- Two of these close the sides of a toothed belt pulley that swings a third of a turn. They keep the belt on, and hold a shoe that presses the belt into the teeth.
- Shaft: 12 mm, with a 4 mm wide key whose top is 7.5 mm from the centre, in line with the shoe's middle.
- Belt: its back runs at 23.2 mm radius.
- Shoe: spans 60° and reaches 29.5 mm radius. Two 3 mm dowels are pressed through it once it is in place, at 26.3 mm radius, 20° either side of its middle, and must pass the flanges freely.
- Room: 2.5 mm between the pulley's side and a fixed wall, some of it needed as running gap.
- Load: the shoe is pushed outward with about 400 N, shared by both flanges.
- Dry, indoors; 40 a year.

A thin flat plate with one odd outline suits laser cutting, here from 1.52 mm 7075 sheet. That leaves about 1 mm to the wall. The rim is 24 mm in radius and stands 0.8 mm above the belt's back. Over the shoe's 60° it grows to an ear of 29.5 mm, with 2 mm fillets at its roots.

Four dowel holes share 400 N, so each sees 100 N, or 22 MPa on 3 × 1.52 mm. There is 1.65 mm of metal outside each hole.

The bore is reamed to 12.03 mm and the keyway broached to 4.03 mm, so the flange slides on but can't turn. The dowel holes are 3.1 mm, which lets both pins enter even if their spacing is slightly off.

The part in CadQuery (millimetres):

```python
"""Pulley flange."""

import math
import cadquery as cq

SLIP = 0.01
BEARING_ID = 12
KEY_W = 4
KEY_ROOF = 7.8
FLANGE_T = 1.52
FLANGE_R = 24
SHOE_OUT = 29.5
SHOE_HALF = 30
SHOE_PIN_R = 26.3
SHOE_PIN_ANGLE = 20
FLANGE_PIN_HOLE = 3.1  # both pins go in even if their spacing is slightly off; the shoe lifts by 0.05, and still squeezes the belt


def polar(r, angle):
    return r * math.cos(math.radians(angle)), r * math.sin(math.radians(angle))


SHOE_PINS = [polar(SHOE_PIN_R, s * SHOE_PIN_ANGLE) for s in (-1, 1)]


def shoe_sector(thickness):
    """Shoe and ears lie about +x, and so does the flange's keyway."""
    return (
        cq.Workplane("XY")
        .lineTo(*polar(SHOE_OUT, -SHOE_HALF))
        .threePointArc((SHOE_OUT, 0), polar(SHOE_OUT, SHOE_HALF))
        .close()
        .extrude(thickness)
        .edges("|Z")
        .edges(">X")
        .fillet(2)
    )


def on_flange_rim(edge):
    c = edge.Center()
    return c.x > 0 and abs(c.y) > 1 and abs(math.hypot(c.x, c.y) - FLANGE_R) < 0.01


FLANGE_BORE, FLANGE_KEYWAY = BEARING_ID + 3 * SLIP, KEY_W + 3 * SLIP

keyway = cq.Workplane("XY").box(KEY_ROOF, FLANGE_KEYWAY, FLANGE_T, centered=(False, True, False))

flange = (
    cq.Workplane("XY")
    .circle(FLANGE_R)
    .extrude(FLANGE_T)
    .union(shoe_sector(FLANGE_T))
    .edges("|Z")
    .filter(on_flange_rim)
    .fillet(2)
    .faces(">Z")
    .workplane(origin=(0, 0, 0))
    .hole(FLANGE_BORE)
    .pushPoints(SHOE_PINS)
    .hole(FLANGE_PIN_HOLE)
    .cut(keyway)
)

result = flange
```
